- Backbone of a robot arm's wrist; it tilts about the pitch axis. 20 a year.
- Datum: pitch axis on the inner face; X right and tool toward -Y, as seen from the outer side.
- Pitch reducer, inner side: body 39 mm, four M4 on 46 mm, at 45°. Peak 11 N m.
- Motor posts, M4: (±28, 55), (±28, 77).
- Wrist floor, 10 mm thick, meets the inner face at Y -54 to -44; M4 threads in its edge at X 0 and ±28.
- 8 mm stop pin at (0, 30), 10 mm out of the outer face.
- Forearm swings past 2 mm off the outer face, and 11 mm off it within 37 mm of the axis.
- M3: terminal block (-38, 24), (-38, 44); belt guard (28, -4), (28, 26).
- 4 mm zeroing pin: (-13.4, 38.8).
- Cover's inside: X ±42, round top of radius 42 about (0, 64), lobe of radius 36 about (-23, 39), with 6 mm radii in the two corners where the lobe meets the rest. Its M3 screws enter at Y -21 (left) and 40 (right).

Everything in the wrist hangs on this plate, so one milled piece of 6061 locates it all. It starts as 15 mm plate and finishes at 10 mm, worked from both sides.

Ten millimetres holds half of a 20 mm stop pin. At the stop that pin sees 11 N m / 30 mm = 367 N. It also gives full through threads to the reducer's and the motor's M4 screws.

The reducer's body sits in a 39 mm bore, which centres it. Along the lower edge a rebate 2 mm deep and 10 mm wide takes the floor's edge, so the floor is squared up before its three screws are tightened. Their heads are sunk 4.5 mm into the outer face.

The outline follows the cover with 0.3 mm to spare, and the cover's screws enter M3 threads in the plate's edge.

CAD program (CadQuery, mm):

```python
"""Wrist plate. Z runs along the pitch axis; the inner face lies at Z 60, the outer face at Z 70."""

import math
import cadquery as cq

FOREARM_L = 215
FOREARM_ANGLE, WRIST_ANGLE = 0, 15  # each link from level


def grid(xs, ys, centre=(0, 0)):
    return [(centre[0] + x, centre[1] + y) for x in xs for y in ys]


PITCH = {3: 0.5}
CLEAR = {4: 4.5}
COUNTERBORE = {4: 7.5}
HEAD_ROOM = 0.5  # a counterbore is so much deeper than its head
RUN_OUT = 3  # pitches of drilled hole under a blind thread
DRILL_POINT = 140
LEAD_IN = 0.5
PRESS = 0.02  # off a hole in aluminium that holds an m6 dowel
INSET = 2.3
RIM_THREAD = 7
GEAR_BODY_D, GEAR_CASE_CIRCLE = 39, 46  # size 11, square flange
PITCH_BELT_CENTRES = 66
STOP_PIN_D = 8
WRIST_HALF, WRIST_BOTTOM, WRIST_CROWN, LOBE_AT, LOBE_R = 44, -54, 64, (-23, 39), 38
WRIST_BACK = 70
LOBE_BLEND = 4
WRIST_SEAT, FLOOR_T, FLOOR_REBATE, FLOOR_SCREW_X = 60, 10, 2, (-28, 0, 28)
FLOOR_MID = WRIST_BOTTOM + FLOOR_T / 2
FLOOR_SCREWS = grid(FLOOR_SCREW_X, [FLOOR_MID])
WRIST_TERMINAL = (-38, 34)
TERMINAL_SCREW_HOLES = grid([0], [-10, 10], WRIST_TERMINAL)
HOOD_SCREWS = grid([28], [-4, 26])
PITCH_POST_HOLES = grid([-28, 28], [-11, 11], (0, PITCH_BELT_CENTRES))
PITCH_PIN = (0, 30)
ZERO_D = 4
PITCH_ZERO = (192, 34)  # on the forearm
WRIST_ZERO = (
    cq.Location((0, 0, 0), (0, 0, 1), FOREARM_ANGLE - WRIST_ANGLE)
    * cq.Location((PITCH_ZERO[0] - FOREARM_L, PITCH_ZERO[1], 0))
).toTuple()[0][:2]


def thread_drill(m, depth):
    """A blind thread and its tap drill, running along +X from the origin."""
    r = (m - PITCH[m]) / 2
    end = depth + RUN_OUT * PITCH[m]
    point = r / math.tan(math.radians(DRILL_POINT / 2))
    return (
        cq.Workplane("XY")
        .polyline([(0, 0), (0, m / 2), (depth, m / 2), (depth, r), (end, r), (end + point, 0)])
        .close()
        .revolve(360, (0, 0), (1, 0))
    )


thick = WRIST_BACK - WRIST_SEAT
half = WRIST_HALF - INSET
inner = cq.Workplane("XY", origin=(0, 0, WRIST_SEAT))
outer = cq.Workplane("XY", origin=(0, 0, WRIST_BACK))
underside = cq.Workplane("YX", origin=(0, 0, WRIST_SEAT))

# outline, with the lobe blended in
lobe = inner.pushPoints([LOBE_AT]).circle(LOBE_R - INSET).extrude(thick)
plate = (
    cq.Workplane("XY", origin=(0, 0, WRIST_SEAT))
    .moveTo(-half, WRIST_BOTTOM)
    .lineTo(half, WRIST_BOTTOM)
    .lineTo(half, WRIST_CROWN)
    .threePointArc((0, WRIST_CROWN + half), (-half, WRIST_CROWN))
    .close()
    .extrude(thick)
    .union(lobe)
    .edges("|Z")
    .edges(cq.selectors.BoxSelector((-half - 0.3, 0, WRIST_SEAT), (-half + 0.7, 75, WRIST_BACK)))
    .fillet(LOBE_BLEND + INSET)
)

# floor rebate
plate = plate.cut(
    cq.Workplane("XY")
    .box(2 * WRIST_HALF + 10, 2 * FLOOR_T, FLOOR_REBATE, centered=(True, False, False))
    .translate((0, WRIST_BOTTOM - FLOOR_T, WRIST_SEAT))
)

# gear seat, entered from the inner face
plate = (
    plate.copyWorkplane(underside)
    .pushPoints([(0, 0)])
    .cskHole(GEAR_BODY_D, GEAR_BODY_D + 2 * LEAD_IN, 90)
)

# holes from the outer face
pin_d = STOP_PIN_D - PRESS
plate = (
    plate.copyWorkplane(outer)
    .polarArray(GEAR_CASE_CIRCLE / 2, 45, 360, 4)
    .hole(4)
    .copyWorkplane(outer)
    .pushPoints(PITCH_POST_HOLES)
    .hole(4)
    .copyWorkplane(outer)
    .pushPoints(TERMINAL_SCREW_HOLES + HOOD_SCREWS)
    .hole(3)
    .copyWorkplane(outer)
    .pushPoints([PITCH_PIN])
    .cskHole(pin_d, pin_d + 2 * LEAD_IN, 90)
    .copyWorkplane(outer)
    .pushPoints([WRIST_ZERO])
    .cskHole(ZERO_D, ZERO_D + 2 * LEAD_IN, 90)
    .copyWorkplane(outer)
    .pushPoints(FLOOR_SCREWS)
    .cboreHole(CLEAR[4], COUNTERBORE[4], 4 + HEAD_ROOM)
)

# threads in the rim
drill = thread_drill(3, RIM_THREAD)
plate = plate.cut(drill.translate((-half, -21, 65))).cut(
    drill.rotate((0, 0, 0), (0, 0, 1), 180).translate((half, 40, 65))
)

result = plate
```
